Behind the brushroll of a robot vacuum there is a 10 mm gap between the brush guard and the floor. Air that enters there picks up nothing, and crumbs thrown by the brush escape. This part closes the gap.

Requirements, with heights from the floor and y counted backward from the drive axle:
- It is clamped between the guard's underside at z 10 and a flat bar whose top is at z 9. The bar runs from y 23 to 33 and is 150 mm wide.
- Three round collars of 4.6 mm on the bar cross that space, at y 29, in the middle and 42 mm to each side.
- The suction mouth is 152 mm wide and ends at y 22.5.
- It drags over hard floor, carpet and 10 mm sills for an hour a day, mostly driving forward, and must not scratch.
- One per robot, 200,000 a year.

Something that rubs on the floor all day and folds over sills has to be soft, so this is a TPE moulding. It is a separate piece that the bar clamps, which needs no glue and lets it be replaced.

The clamped flange is 1 mm thick, the height of the space, and has three 4.6 mm holes that fit over the collars. They keep the lip from being dragged out.

From the flange a blade runs down to the floor at z 0. It leans back by about 6 mm over its height, so it trails when the robot drives forward and lies flatter over a sill. It thins from 1.1 mm at the root to 0.8 mm at the tip, so it bends along its length and not only at the root. In reverse it has to fold the other way, which is harder on it; wear there is to be tested. The lip is 150 mm wide, as wide as the bar. The section is constant, so the tool is a simple one without slides.

The model, in FreeCAD:

```python
"""Guard lip."""

import FreeCAD as App
import Part
from FreeCAD import Vector

SMALL = dict(d=2.2, pilot=1.7, clear=2.5, boss=4.6, deep=5.5)
ROLL_HALF = 75
GUARD_UNDER = 10
COMB_SCREWS = [(x, 29) for x in (-42, 0, 42)]
COMB_Z = (7, 9)

profile = [(24, COMB_Z[1]), (33.6, COMB_Z[1]), (39.7, 0), (40.7, 0), (34.3, GUARD_UNDER), (24, GUARD_UNDER)]
points = [Vector(-ROLL_HALF, y, z) for y, z in profile]
lip = Part.Face(Part.makePolygon(points + points[:1])).extrude(Vector(2 * ROLL_HALF, 0, 0))

for x, y in COMB_SCREWS:
    lip = lip.cut(Part.makeCylinder(SMALL["boss"] / 2, GUARD_UNDER + 1, Vector(x, y, 0)))

result = lip
Part.show(result)
```
